Owners of a toy quadcopter swap its 16 g cell (25 x 44 x 8.5 mm) by finger, through a door that is the whole floor of the battery bay. Measured back from the hinge axis, which lies level with the bay's floor, the mouth is 26.4 mm wide from 2.4 to 47.6 mm, then 19.4 mm wide to a ledge 1.1 mm thick at 57.8 mm, with the rear wall at 58.9 mm; ahead of it, 20 mm is free between two 3 mm hinge seats that reach out to ±12.8 mm. Shut, the door meets two posts 0.1 mm above the floor's level, at 57 mm and ±8.2 mm; open at 150°, it meets stops at ±11.3 mm, about 5 mm from the hinge. Above the last 7 mm, 14 mm of height is free. The cell needs air, and 200,000 doors are made a year.

Hinge, floor and catch come as one ABS moulding, so there is no pin or spring to fit.

- **Hinge.** Trunnions of 2.8 mm stand on a knuckle 19.6 mm wide. The first 7 mm of the floor are as thick as the knuckle's 1.9 mm radius. This heel meets the open stops, but that does not spare the trunnions: the stops lie only 5 mm out, so a push on the open door's end, 57 mm out, reaches the trunnions about tenfold. At 10 N each takes 52 N and bends at about 34 MPa, close under the 40 MPa or so at which ABS yields; this too is to be tested.
- **Floor.** It is 1.1 mm thick with 0.2 mm of gap all round. Two ribs 3 mm deep underneath carry the cell in a hard landing. Upright sides would drag in the mould, so each leans by 0.5°, which thins the ribs from 1.1 mm at the floor to 1.05 mm at their tips. Seven slots let air in.
- **Latch.** A bow of 1.15 mm stock rises 12.3 mm into the free height. The long path spreads the bend, where a short straight hook would be stiff. The tooth takes 1 mm of the ledge and has a ramp, so the door snaps shut. I estimate 2.5 N to free it, to be tested.
- **Finger tab.** It hangs 4.4 mm below the floor's level.

The model, in CadQuery:

```python
"""Battery door. The bay's floor: it swings down and the cell drops out. z = 0 on its inner face.

The origin is on the hinge axis and the floor runs toward -y. HINGE_Y, BAY_END, BAY_STEP, CATCH_Y, BAY_VENTS_Y
and door_plan count from the quadcopter's middle, 28.5 mm behind the hinge.
"""

import math

import cadquery as cq

CORNER_R = 0.45
SHUT_OFF = 4  # the lean of faces where a mould's halves close on each other
BAY_W = 26.4
BAY_END = 30.4
BAY_STEP = -19.1
PLUG_ROOM_W = 19.4
HINGE_Y = 28.5
CRADLE_R = 2.4
KNUCKLE_W = 19.6
KNUCKLE_R = 1.9
TRUNNION_D = 2.8
TRUNNION_L = 2.8
DOOR_T, DOOR_GAP, DOOR_HEEL, DOOR_RIB_X, DOOR_RIB_H = 1.1, 0.2, (7, 11), 8.2, 3  # heel: as thick as the knuckle so far, and its end
STOP_REACH = 5.2
LATCH_W = 12
LATCH_T = 1.15
LATCH_H = 12.3
LATCH_GAPS = (2.5, 1.4)
LATCH_BITE = 1
LATCH_RAMP = 3.6
LATCH_TAB = 4.4
BAY_VENTS_Y = range(-14, 18, 5)
BAY_VENT = (13.5, 2.6)

CATCH_Y = LATCH_BITE + 0.1 - BAY_END


def door_plan(gap):
    """The bay's mouth, or less gap the door that fills it. A ledge at the rear is the latch's catch; the cradles stand in the front corners."""
    plan = cq.Workplane("XY", origin=(0, -HINGE_Y, 0))
    for wide, front, rear in (
        (BAY_W, HINGE_Y - CRADLE_R, BAY_STEP),
        (PLUG_ROOM_W, 0, CATCH_Y),
        (KNUCKLE_W + 2 * DOOR_GAP, HINGE_Y + gap if gap else BAY_END, 0),
    ):
        plan = (
            plan.moveTo(0, (front + rear) / 2)
            .rect(wide - 2 * gap, front - rear - 2 * gap)
            .extrude(-KNUCKLE_R)
        )
    return plan.edges("|Z and (<X or >X)").edges("<Y").fillet(0.5)


LATCH_OUT = CATCH_Y + DOOR_GAP - HINGE_Y  # the back of the latch's free leg, and the front of its fixed one
LATCH_IN = LATCH_OUT + 2 * LATCH_T + LATCH_GAPS[0]
BOW_R = LATCH_GAPS[1] / 2 + LATCH_T
BOW_Y, BOW_Z = LATCH_IN - 0.2 - BOW_R, LATCH_H - BOW_R


def latch_gap(grow):
    """The gap between the latch's legs, drawn in side view; with grow, the bow round it."""
    r = LATCH_GAPS[1] / 2 + grow
    return (
        cq.Workplane("YZ")
        .moveTo(BOW_Y - r, BOW_Z)
        .lineTo(LATCH_OUT + LATCH_T - grow, 0)
        .lineTo(LATCH_IN - LATCH_T + grow, 0)
        .lineTo(BOW_Y + r, BOW_Z)
        .threePointArc((BOW_Y, BOW_Z + r), (BOW_Y - r, BOW_Z))
        .close()
        .extrude(LATCH_W, both=True)
    )


# a bow spring, the tooth with its lead-in, and the finger tab; the cell's weight draws the tooth further in
tip = LATCH_OUT - DOOR_GAP - LATCH_BITE
tooth = (
    cq.Workplane("YZ")
    .polyline([(tip, 0), (LATCH_OUT + 0.6, 0), (LATCH_OUT + 0.6, LATCH_RAMP + 0.4), (tip, 0.4)])
    .close()
    .extrude(LATCH_W, both=True)
)
tab = (
    cq.Workplane("YZ")
    .polyline([(LATCH_OUT, 0), (LATCH_OUT + 0.1, -LATCH_TAB), (LATCH_OUT + LATCH_T - 0.1, -LATCH_TAB), (LATCH_OUT + LATCH_T, 0)])
    .close()
    .extrude(LATCH_W, both=True)
)
top = LATCH_W / 2 - (LATCH_H + 1) * math.tan(math.radians(SHUT_OFF))
bottom = LATCH_W / 2 - (LATCH_TAB + 1) * math.tan(math.radians(1))
latch_front = (
    cq.Workplane("XZ", origin=(0, BOW_Y, 0))
    .polyline([
        (-bottom, -LATCH_TAB - 1), (bottom, -LATCH_TAB - 1), (LATCH_W / 2, 0),
        (top, LATCH_H + 1), (-top, LATCH_H + 1), (-LATCH_W / 2, 0),
    ])
    .close()
    .extrude(8, both=True)
)
latch = latch_gap(LATCH_T).cut(latch_gap(0)).union(tooth).union(tab).intersect(latch_front)

knuckle = (
    cq.Workplane("XY")
    .cylinder(KNUCKLE_W + 2 * TRUNNION_L, TRUNNION_D / 2)
    .edges("%CIRCLE")
    .chamfer(0.3)
    .union(cq.Workplane("XY").cylinder(KNUCKLE_W, KNUCKLE_R))
    .rotate((0, 0, 0), (0, 1, 0), 90)
)

# the rib's sides lean by 0.5 degrees for draft; it is as thick as the floor where it leaves it
rib_root = DOOR_T / 2 + 0.01
rib_depth = DOOR_T + DOOR_RIB_H + 1
rib_foot = rib_root - rib_depth * math.tan(math.radians(0.5))
rib_front = (
    cq.Workplane("XZ")
    .polyline([(-rib_root, 0), (-rib_foot, -rib_depth), (rib_foot, -rib_depth), (rib_root, 0)])
    .close()
    .extrude(2 * BAY_END, both=True)
)
rib = (
    cq.Workplane("YZ")
    .polyline([
        (LATCH_OUT, -DOOR_T / 2),
        (LATCH_OUT, -DOOR_T - 0.5),
        (LATCH_OUT + 8, -DOOR_T - DOOR_RIB_H),
        (-STOP_REACH, -DOOR_T - DOOR_RIB_H),
        (-CRADLE_R - 0.6, -DOOR_T),
    ])
    .close()
    .extrude(DOOR_T, both=True)
    .intersect(rib_front)
)

door = (
    door_plan(DOOR_GAP)
    .moveTo(0, HINGE_Y + LATCH_IN - LATCH_T - 4)
    .rect(LATCH_W + 2, 8)
    .cutBlind(-KNUCKLE_R)
    .pushPoints([(0, y) for y in BAY_VENTS_Y])
    .slot2D(*BAY_VENT)
    .cutBlind(-KNUCKLE_R)
)
behind_heel = (  # thinner behind the heel
    cq.Workplane("YZ")
    .polyline([(-DOOR_HEEL[0], -KNUCKLE_R), (-DOOR_HEEL[1], -DOOR_T), (LATCH_OUT - 1, -DOOR_T), (LATCH_OUT - 1, -KNUCKLE_R)])
    .close()
    .extrude(BAY_W, both=True)
)
door = door.cut(behind_heel)
for x in (DOOR_RIB_X, -DOOR_RIB_X):  # two ribs carry the cell in a hard landing
    roots = cq.selectors.BoxSelector(
        (x - DOOR_T, LATCH_OUT + 1, -KNUCKLE_R - 0.1), (x + DOOR_T, 0, -DOOR_T + 0.1)
    )
    door = door.union(rib.translate((x, 0, 0))).edges(roots).fillet(CORNER_R)
door = (
    door.union(latch)
    .union(knuckle)
    .edges("|X")
    .edges(
        cq.selectors.NearestToPointSelector((0, LATCH_IN, 0))
        + cq.selectors.NearestToPointSelector((0, -KNUCKLE_R, 0))
    )
    .fillet(CORNER_R)  # the roots of latch and knuckle
)

result = door
```
